Each arm of a spraying quadcopter carries a rotor motor above its tube, with the speed controller in between; this part holds both and sheds the controller's heat into the rotor's wash. From the motor's axis (x outward along the arm) and the tube's axis (z up), a clamp on the tube offers a flat shelf at z 24, x −40 to 30, and two upright tongues to z 33, 46.9 mm wide over their outsides, with M3 side threads at x −32 and 22, z 28.5. The motor is 96 mm across, with four M4 threads on a 40 mm circle and its wires leaving at x 26 through a 13 mm bush. The controller spans x −81 to −22, up to 45 mm wide, and needs 11 mm above the shelf. Loads are 228 N of lift and 9.2 N·m, outdoors in spray; 4,000 a year.

Heat, load and 4,000 a year point to an aluminium die casting, A380. It is a shallow box, open below, 122 × 52 mm, its top at z 38.

The 3 mm roof carries the motor above and the controller below. The underside is at z 35, which gives the controller its 11 mm, and the casting itself is the heat sink. Five fins, 7 mm high, stand at the inboard end, where the box reaches past the motor; the nearest is 5.6 mm clear of the rotor.

Motor torque puts 9.2 / (4 × 0.02) = 115 N across each M4 screw, which is little. What matters is that the mount can't twist on the arm. So a seat 47 mm wide is milled into the cast walls and slides over the 46.9 mm tongues; four M3 screws from the sides hold it down against the lift. Cast walls carry draft and would touch the tongues along one edge.

Powder coat, masked at the seat, keeps spray off.

The model, in FreeCAD:

```python
"""Motor mount."""

import FreeCAD as App
import Part
from FreeCAD import Vector
from math import cos, radians, sin, tan


def cosd(angle):
    return cos(radians(angle))


def sind(angle):
    return sin(radians(angle))


SIDES = (-1, 1)
CLEAR = {3: 3.4, 4: 4.5, 5: 5.5, 6: 6.2}
DIE_DRAFT = 1.5
CLAMP_X = (-40, 30)
CLAMP_TOP = 24
MOUNT_X, MOUNT_W, MOUNT_TOP, MOUNT_WALL = (-85, 37), 52, 38, 2.8
MOUNT_SCREW_X, MOUNT_SCREW_Z = (-32, 22), 28.5
MOTOR_PCD = 40
PHASE_X = 26
PHASE_HOLE = 13
DOWN = Vector(0, 0, -1)


def bore(at, along, d, depth):
    return Part.makeCylinder(d / 2, depth, at, along)


def oblong(x, y, z, radius):
    """A closed rectangular outline at height z, its corners rounded."""
    centres = [
        Vector(x[1] - radius, y[1] - radius, z),
        Vector(x[0] + radius, y[1] - radius, z),
        Vector(x[0] + radius, y[0] + radius, z),
        Vector(x[1] - radius, y[0] + radius, z),
    ]
    corners = [
        [c + Vector(radius * cosd(a), radius * sind(a), 0) for a in (90 * i, 90 * i + 45, 90 * i + 90)]
        for i, c in enumerate(centres)
    ]
    edges = []
    for corner, following in zip(corners, corners[1:] + corners[:1]):
        edges.append(Part.Arc(*corner).toShape())
        edges.append(Part.LineSegment(corner[2], following[0]).toShape())
    return Part.Wire(edges)


def drafted(plan, inset, z, height, draft):
    """A solid standing on a plan at height z, narrowing upwards by the draft angle."""
    top_inset = inset + height * tan(radians(draft))
    return Part.makeLoft([plan(inset, z), plan(top_inset, z + height)], True, True)


MOUNT_DRAFT = 3
MOUNT_ROOF = 3
SEAT_L = 77
SEAT_W = 47
SEAT_CUTTER = 6
SEAT_DEPTH = 9.5
MOTOR_SCREWS = [(s * MOTOR_PCD / 2 * cosd(45), t * MOTOR_PCD / 2 * cosd(45)) for s in SIDES for t in SIDES]
MOUNT_HOLES = [bore(Vector(x, s * MOUNT_W / 2, MOUNT_SCREW_Z), Vector(0, -s, 0), CLEAR[3], 4) for x in MOUNT_SCREW_X for s in SIDES]
MOUNT_HOLES += [bore(Vector(x, y, MOUNT_TOP), DOWN, CLEAR[4], 4) for x, y in MOTOR_SCREWS]
MOUNT_HOLES += [bore(Vector(PHASE_X, 0, MOUNT_TOP), DOWN, PHASE_HOLE, 4)]


def mount_plan(inset, z):
    return oblong((MOUNT_X[0] + inset, MOUNT_X[1] - inset), (inset - MOUNT_W / 2, MOUNT_W / 2 - inset), z, 4 - inset)


def fin_plan(inset, z):
    """A round-ended slot outline along y, centred on the z axis."""
    r = 2.8 / 2 - inset
    y = (MOUNT_W - 6 - 2.8) / 2
    return Part.Wire([
        Part.LineSegment(Vector(r, -y, z), Vector(r, y, z)).toShape(),
        Part.Arc(Vector(r, y, z), Vector(0, y + r, z), Vector(-r, y, z)).toShape(),
        Part.LineSegment(Vector(-r, y, z), Vector(-r, -y, z)).toShape(),
        Part.Arc(Vector(-r, -y, z), Vector(0, -y - r, z), Vector(r, -y, z)).toShape(),
    ])


def mount_casting():
    mount = drafted(mount_plan, 0, CLAMP_TOP, MOUNT_TOP - CLAMP_TOP, DIE_DRAFT)
    mount = mount.cut(drafted(mount_plan, MOUNT_WALL, CLAMP_TOP, MOUNT_TOP - MOUNT_ROOF - CLAMP_TOP, MOUNT_DRAFT))
    fin = drafted(fin_plan, 0, MOUNT_TOP, 7, MOUNT_DRAFT)
    fins = [fin.translated(Vector(MOUNT_X[0] + 17 + 6.5 * i, 0, 0)) for i in range(-2, 3)]
    return mount.multiFuse(fins).removeSplitter()


def make_motor_mount():
    x = sum(CLAMP_X) / 2
    seat = oblong((x - SEAT_L / 2, x + SEAT_L / 2), (-SEAT_W / 2, SEAT_W / 2), CLAMP_TOP, SEAT_CUTTER / 2)
    mount = mount_casting().cut(Part.Face(seat).extrude(Vector(0, 0, SEAT_DEPTH)))
    return mount.cut(MOUNT_HOLES).removeSplitter()


result = make_motor_mount()
Part.show(result)
```
